The turning half of a vacuum feedthrough carries a manipulator. Depths are from its top face.
- Top: tapped CF100, 16 M8 on 130.3 mm; clear bore at least 100 mm.
- Three fixed lip seals, for 105, 110 and 115 mm shafts, touch at depths of 37.7, 29.5 and 21.3 mm. The rotor enters from above.
- Bearing inner race, 440C: 160 x 8 mm, top at 11 mm. The bearing has 0.14 mm of play across its diameter. A clamp holds it from below, with 8 M4 screws on 150 mm.
- Worm wheel: 142 mm bore, seat at 7.5 mm, 8 M4 screws on 150 mm, midway between the clamp's.
- A fixed ring, 172 mm in bore, lies from 8 to 11 mm.
- Load: 2,250 N downwards, 10 N m of tilt, 2 rpm, 150 °C bake.
- The lathe can't undercut a face inside a wall. Yearly need: 60.

One piece of 304L, turned and then ground, keeps sleeve, journal and flange on one axis without a joint into the vacuum.

The sleeve steps from 105 to 110 to 115 mm, so each seal meets only its own step. Each step starts with a lead-in 2.5 mm long and 0.7 mm deep, which opens the lip gently. The sleeve is polished to Ra 0.2. A 102 mm bore leaves a 1.5 mm wall at the smallest step, and 0.8 mm at the tip of its lead-in.

The journal is 159.96 mm, 0.04 mm loose, because in the bake 304L outgrows the 440C race by about 0.15 mm. The other 0.11 mm stretches the race, which the bearing's 0.14 mm of play allows. It is 7.85 mm high, so the 8 mm race stands proud and its clamp bites. A 164 mm collar takes the thrust. Above it the flange widens to 171.4 mm, roofing the balls with 0.3 mm to the fixed ring.

The CF100 knife edge is turned too. Its outer flank is no undercut: it lies open to the front, so a narrow face-grooving tool reaches it and runs out in the 1 mm relief beside the wall. The tool's marks run round with the edge, so none leads across the seal.

The model, in CadQuery:

```python
"""Rotor. z = 0 is the sealing face, on top, and depths run to -z; the sleeve is ground, and polished to Ra 0.2.

The constants ending in _Z, SEAL_ZS and RACE_TOP are heights over a plane 44 mm below the sealing face.
"""

from math import radians, tan
import cadquery as cq

PITCH = {2: 0.4, 2.5: 0.45, 3: 0.5, 4: 0.7, 6: 1, 8: 1.25}
CORE = {2: 1.6, 2.5: 2.05, 3: 2.5, 4: 3.3, 6: 5, 8: 6.8}
EDGE = 0.5
FIT = 0.03
CF100_WALL, CF100_KNIFE, CF100_CIRCLE, CF100_BOLTS, CF100_TAP = 120.6, 115.3, 130.3, 16, 12
KNIFE_TIP, KNIFE_FLOOR, KNIFE_BACK, KNIFE_ANGLE = 0.65, 1.2, 0.2, 20
KNIFE_RELIEF = 1  # the CF100 flanks end in a flat relief of the standard's depth, outside the 0.96 that bites the gasket
RACE_Z = 25
WHEEL_Z = 36.5
FACE_Z = 44
SLEEVE_DS, SLEEVE_LEAD, SLEEVE_TAPER = (105, 110, 115), 2.5, 0.7  # the main bearing is 4 mm into its seat before a lip is touched
GLAND_Z = 3
GROOVE_H = 4.5
BARB_H = 0.8
LAND_H = 0.9
CHANNEL_W = 2
STAGE = GROOVE_H + BARB_H + CHANNEL_W + LAND_H
SEAL_ZS = [GLAND_Z + k * STAGE for k in range(3)]
RACE_BORE = 160
RACE_D = 176
RACE_W = 8
RACE_SEAT = 2
JOURNAL_D = RACE_BORE - 0.04
NIP = 0.15
RACE_TOP = RACE_Z + RACE_W
COLLAR_D, LEDGE_D = RACE_BORE + 2 * RACE_SEAT, RACE_D - 2 * RACE_SEAT
SHIELD_D = LEDGE_D - 0.6
BORE, MOUTH_D, MOUTH_H, FLANGE_D = 102, 104, 13, 142
ROTOR_STEPS = [z - FACE_Z for z in (WHEEL_Z, RACE_TOP, RACE_Z + NIP, GLAND_Z - LAND_H)]
ZERO = 11.25


def knife_edge(bore, wall, knife, relief=KNIFE_RELIEF):
    """Radius and depth of a CF recess, from the bore to the front face."""
    slope = tan(radians(KNIFE_ANGLE))
    foot = KNIFE_TIP + (wall - knife) / 2 * slope
    step = [(wall / 2 - relief, foot - relief * slope), (wall / 2 - relief, foot)] if relief else []
    return [(bore / 2, KNIFE_FLOOR), (knife / 2 - KNIFE_BACK, KNIFE_FLOOR), (knife / 2, KNIFE_TIP), *step, (wall / 2, foot), (wall / 2, 0)]


def turned(*points):
    """A section of (radius, z) points, revolved."""
    return cq.Workplane("XZ").polyline(points).close().revolve(360, (0, 0, 0), (0, 1, 0))


def tapped(places, d, depth):
    """A blind thread; its core hole goes three pitches deeper."""
    return places.cboreHole(CORE[d], d, depth, depth + 3 * PITCH[d])


def sleeve():
    """Radius and z of the rotor's three steps, from its end upward; each begins with a lead-in for its seal."""
    starts = [z - LAND_H - FACE_Z for z in SEAL_ZS]
    return [point for d, z, top in zip(SLEEVE_DS, starts, [*starts[1:], ROTOR_STEPS[2]])
            for point in ((d / 2 - SLEEVE_TAPER, z), (d / 2, z + SLEEVE_LEAD), (d / 2, top))]


flange, journal = (FLANGE_D - FIT) / 2, JOURNAL_D / 2
seat, collar, under, end = ROTOR_STEPS
rotor = turned(
    *[(r, -z) for r, z in knife_edge(MOUTH_D, CF100_WALL, CF100_KNIFE)], (flange - EDGE, 0), (flange, -EDGE),
    (flange, seat), (SHIELD_D / 2, seat), (SHIELD_D / 2, collar + EDGE), (COLLAR_D / 2, collar + EDGE), (COLLAR_D / 2, collar),
    (journal, collar), (journal, under), *reversed(sleeve()), (BORE / 2, end), (BORE / 2, -MOUTH_H), (MOUTH_D / 2, -MOUTH_H))

face = cq.Workplane("XY")
rotor = tapped(rotor.copyWorkplane(face).polarArray(CF100_CIRCLE / 2, 0, 360, CF100_BOLTS), 8, CF100_TAP)

# wheel screws, then clamp screws between them
for start in (ZERO, ZERO + 22.5):
    rotor = rotor.copyWorkplane(face).polarArray(75, start, 360, 8).hole(4)

result = rotor
```
